A steel lift tower stands astride an aluminium box chord on our trailer, and something has to fill the gap on each side. The chord is 100 mm wide and 100 high; the painted cheeks are 103 mm apart inside. Welding scatter makes each gap anything from 0.5 to 2.5 mm.

Ten M16 bolts pass through cheeks and chord, in two rows 25 and 75 mm above the chord's underside, five to a row at 200 mm pitch. The cheek reaches 60 mm past the first bolt and 55 past the last. When the bolts are tightened the cheeks must not be drawn in and bent. Salt water will get into the joint, between two metals that don't like each other. Four a trailer, 240 a year.

This is a flat packer, and the gap sets its thickness: 1.5 mm nominal, with others from 0.5 to 2.5 mm kept ready so the fitter can pick what fills each side. With the gap full, the bolts clamp the cheeks flat against the chord and don't bend them.

I use galvanised sheet, DX51D. Its zinc lies between the steel cheek and the aluminium chord and is eaten before the aluminium is. Laser cutting suits a thin plate with ten holes and needs no tool.

One piece covers all ten bolts, so there are no loose washers to drop into the gap. It is 880 × 94 mm: 40 mm past the end bolts, which keeps it inside the cheek, and 3 mm short of the chord's top and bottom edges, so it doesn't stick out. The holes are 17.5 mm, the usual clearance for M16.

The part in OpenSCAD (millimetres):

```openscad
// Rear tower shim. The origin is the centre of the first hole in the lower row, 25 mm above the chord's underside.

$fn = 96;

BIG_HOLE = 17.5;
TOWER_SHIM_T = 1.5;
TOWER_BOLTS = [for (z = [25, 75], x = spread(-760, 40, 5)) [x, z]];

p0 = TOWER_BOLTS[0];
p1 = TOWER_BOLTS[len(TOWER_BOLTS) - 1];

function spread(first, last, n) =
    [for (k = [0 : n - 1]) first + (last - first) * k / (n - 1)];

rotate([90, 0, 0])
    linear_extrude(TOWER_SHIM_T, center = true)
        difference() {
            translate((p1 - p0) / 2)
                square(p1 - p0 + 2 * [40, 22], center = true);
            for (p = TOWER_BOLTS)
                translate(p - p0)
                    circle(d = BIG_HOLE);
        }
```
